A pinion for the second stage of a servo gear train, turning freely on a fixed, hardened 2 mm post. All heights are in mm above the deck in which the post stands.

- 0: it rests and turns on the deck, which is aluminium.
- 0.3 to 1.3: it carries an aluminium wheel with a plain 4.00 hole, which drives it with 85 mN m.
- 1.6 to 2.8: it drives a steel wheel of 48 teeth, module 0.3, 20 degrees, shift +0.1, on an axis 9.15 away. The ratio is 4 : 1.
- 3.0: the next gear on the same post rests on it. That gear's end is toothed, 7.16 over the tips, with an unbroken flat 5.3 across inside the tooth roots.

It runs at up to 3,300 rpm in both directions, greased and sealed from water. Quantity: 5,000 a year.

Twelve teeth give the 4 : 1. With a shift of +0.45 the root circle is 3.12 mm, which leaves 0.55 mm of wall over the 2.02 mm bore.

The pinion is turned from 16MnCr5 bar and hobbed from end to end, then case-hardened. Where the wheel sits, the same teeth are ground down to 4.03 mm. Their tips are 0.03 mm larger than the wheel's hole and bite into its aluminium. The full teeth above, 4.47 mm across, form the shoulder that sets the wheel's height.

The lower end finishes in a plain hub 3 mm across, inside the root circle. At the upper end the teeth slope up, over the last 0.15 mm, to a flat ring 3 mm across. Hub and ring take the thrust on smooth faces, so no tooth ends scrape the deck or the next gear. The upper tooth ends are closest at the root circle, 0.015 mm below the ring. The lower hub is 0.3 mm high, which also holds the wheel off the deck.

CAD program (FreeCAD, mm):

```python
"""First pinion."""

import math

import FreeCAD as App
import Part
from FreeCAD import Vector

DECK = 28.2
EDGE = 0.15
PRESSURE_ANGLE, BACKLASH = 20, 0.015
MODULE, TEETH, SHIFT = 0.3, 12, 0.45
GEAR_BORE = 2.02
WHEEL_1_Z, WHEEL_1_T = 28.5, 1
PINION_1_TOP = 31.2
HUB_1_D = 3
HUB_H = 0.15
STUB_TIPS = 4.03

TIP_D = MODULE * (TEETH + 2 + 2 * SHIFT)
ROOT_D = MODULE * (TEETH - 2.5 + 2 * SHIFT)


def polar(r, angle):
    return Vector(r * math.cos(angle), r * math.sin(angle), 0)


def half_tooth(r):
    """Half the angle that a tooth spans at radius r."""
    a, pitch_r = math.radians(PRESSURE_ANGLE), MODULE * TEETH / 2
    thick = MODULE * (math.pi / 2 + 2 * SHIFT * math.tan(a)) - BACKLASH
    b = math.acos(min(1, pitch_r * math.cos(a) / r))
    return thick / (2 * pitch_r) + (math.tan(a) - a) - (math.tan(b) - b)


def spline(points):
    curve = Part.BSplineCurve()
    curve.interpolate(points)
    return curve.toShape()


def teeth():
    """The pinion's outline, with one tooth on +X; the tips reach just past the turned blank."""
    root, tip, step = ROOT_D / 2, (TIP_D + BACKLASH) / 2, 2 * math.pi / TEETH
    radii = [root + (tip - root) * k / 4 for k in range(5)]
    flank = [(r, half_tooth(r)) for r in radii]
    edges = []
    for k in range(TEETH):
        rising = [polar(r, k * step - half) for r, half in flank]
        falling = [polar(r, k * step + half) for r, half in reversed(flank)]
        next_root = polar(root, (k + 1) * step - flank[0][1])
        edges += [
            spline(rising),
            Part.Arc(rising[-1], polar(tip, k * step), falling[0]).toShape(),
            spline(falling),
            Part.Arc(falling[-1], polar(root, (k + 0.5) * step), next_root).toShape(),
        ]
    return Part.Face(Part.Wire(edges))


def turned(profile):
    """Turn half a section about the Z axis, from (radius, height) corners."""
    points = [Vector(r, 0, z) for r, z in profile]
    half = Part.Face(Part.makePolygon(points + points[:1]))
    return half.revolve(Vector(0, 0, 0), Vector(0, 0, 1), 360)


# From the stub's end, at height 0, to the other end, and back through the bore
r, s, bore, hub = TIP_D / 2, STUB_TIPS / 2, GEAR_BORE / 2, HUB_1_D / 2
stub_z = WHEEL_1_Z - DECK
shoulder = WHEEL_1_Z + WHEEL_1_T - DECK
length = PINION_1_TOP - DECK
end = length - HUB_H
profile = [
    (bore, EDGE),
    (bore + EDGE, 0),
    (hub, 0),
    (hub, stub_z),
    (s - EDGE, stub_z),
    (s, stub_z + EDGE),
    (s, shoulder),
    (r, shoulder),
    (r, end - EDGE),
    (r - EDGE, end),
    (hub, length),
    (bore + EDGE, length),
    (bore, length - EDGE),
]

# Half a tooth's turn puts the blank's seam in a gap, clear of the tips
blank = turned(profile).rotated(Vector(0, 0, 0), Vector(0, 0, 1), 180 / TEETH)

result = blank.common(teeth().extrude(Vector(0, 0, length)))
Part.show(result)
```
